A swinging arm leans on its column through four steel rollers, and they need something to run on. Heights count from the column's top. The rollers are 52 mm across and 25 mm wide, stacked in pairs at 30° either side of the arm, and cover the band from −250 to −200 mm.

Above and below, the column is tube, 160 mm outside with a 4 mm wall. The running surface must be flush with it, because the arm's plates pass 6 mm away. A 12 mm disc, 145.7 mm across, goes in from below and must stop with its top at −219 mm; it backs the track and centres a spindle. Each pair presses with up to 20 kN at the rated load and 30 kN at a stall. 300 a year.

Contact pressure picks the material. Each roller bears on 22 mm, so 20 kN a pair gives about 920 MPa. Structural steel beds in only up to some 820 MPa and would go on grooving. C45, bought quenched and tempered with at least 430 MPa yield, holds to about 990. A stall reaches 1,130 MPa, but briefly; wear is to be tested.

The ring is turned from thick tube to 160 mm outside and butt-welded into the column with preheat. It is 74 mm long, from −262 to −188 mm, which keeps both seams 12 mm clear of the rollers.

Inside, a 146 mm seat runs up from the lower end to a shoulder at −219 mm, where the disc stops. Above that the bore is 145 mm. The wall is thus 7 to 7.5 mm, and a 0.5 mm chamfer leads the disc in.

CAD program (build123d, mm):

```python
"""Track ring."""

from build123d import *

EDGE = 0.5
COLUMN_D = 160
POST_FOOT = -250
ROLLER_H = 25
ROLLER_Z = POST_FOOT
TRACK_L, TRACK_BORE, WEB_D, WEB_T = 74, 145, 146, 12  # the rollers' track is a turned ring, welded flush into the column
TRACK_Z, WEB_Z = [[ROLLER_Z + ROLLER_H + side * length / 2 for side in (-1, 1)] for length in (TRACK_L, WEB_T)]


def turned(outline):
    """A ring or shaft about z, from its half section of (radius, z)."""
    with BuildPart() as body:
        with BuildSketch(Plane.XZ):
            Polygon(*outline, align=None)
        revolve(axis=Axis.Z)
    return body.part


(low, high), r, seat, bore = TRACK_Z, COLUMN_D / 2, WEB_D / 2, TRACK_BORE / 2

result = turned([(seat + EDGE, low), (r, low), (r, high), (bore, high), (bore, WEB_Z[1]), (seat, WEB_Z[1]), (seat, low + EDGE)])
```
